- Guides a sliding arm that holds one end of a track idler's axle, so that the belt can be tensioned.
- Datum: the guide's rear mouth and the underside of the 30 mm wide beam above it.
- Arm: 20 x 50 mm steel with 2.5 mm chamfers, its middle 30 mm below the beam. It slides 45 mm and reaches 54 to 99 mm in from the mouth.
- An M6 screw from below, 12 mm in from the mouth, stands in a notch of the arm and ends its travel. A weld nut under the guide holds it.
- A block at the front end takes the tensioning screw's thrust, 2.6 kN, which pulls on the guide.
- Side load: 750 N at the axle, up to 99 mm behind the mouth.
- The belt's edge runs 17.5 mm from the arm's middle plane.
- Mud gets in. Yearly need: 8,000.

A standard box tube already has the shape of this guide. At 30 x 60 x 4 mm it is 22 x 52 mm inside, which leaves the 20 x 50 mm arm 1 mm on every side. Mud makes a closer fit pointless. The arm's chamfers clear the tube's inside corners. The tube's weld seam leaves a bead inside, though, which can stand over 1 mm high and jam the arm, so I order the tube with this bead removed. Then nothing is machined.

Outside, 30 mm matches the beam above and keeps 2.5 mm from the belt's edge.

The arm goes in up to 99 mm, so the tube is 100 mm long. At its rearmost the arm still has 54 mm of hold. A side load of 750 N then presses on the mouth with 750 x (99 + 54) / 54 = 2.1 kN, which is why I take a 4 mm wall in S355. The 2.6 kN pull is only about 4 MPa over the section.

One 6.6 mm hole through the lower wall, 12 mm from the mouth, lets the stop screw in. Sawing and drilling are the only cuts.

The model, in CadQuery:

```python
"""Tension guide, along z about its middle: the rear mouth is at z = 50, +y points down, and the beam's underside is at y = -30."""

import cadquery as cq

GUIDE_TUBE = (30, 60, 4, 8)  # EN 10219
CLEAR = {3: 3.4, 4: 4.5, 5: 5.5, 6: 6.6, 8: 9, 10: 11, 12: 13}  # clearance holes
GUIDE_Y = 323
GUIDE_L = 100
STOP_Y = 411


def tube(section, length):
    """Box tube along z, about its middle."""
    w, h, wall, radius = section
    bore = (
        cq.Workplane("XY")
        .box(w - 2 * wall, h - 2 * wall, length)
        .edges("|Z")
        .fillet(radius - wall)
    )
    return cq.Workplane("XY").box(w, h, length).edges("|Z").fillet(radius).cut(bore)


stop_screw = (
    cq.Workplane("XZ", origin=(0, 0, STOP_Y - GUIDE_Y - GUIDE_L / 2))
    .circle(CLEAR[6] / 2)
    .extrude(-GUIDE_TUBE[1])
)
guide = tube(GUIDE_TUBE, GUIDE_L).cut(stop_screw)

result = guide
```
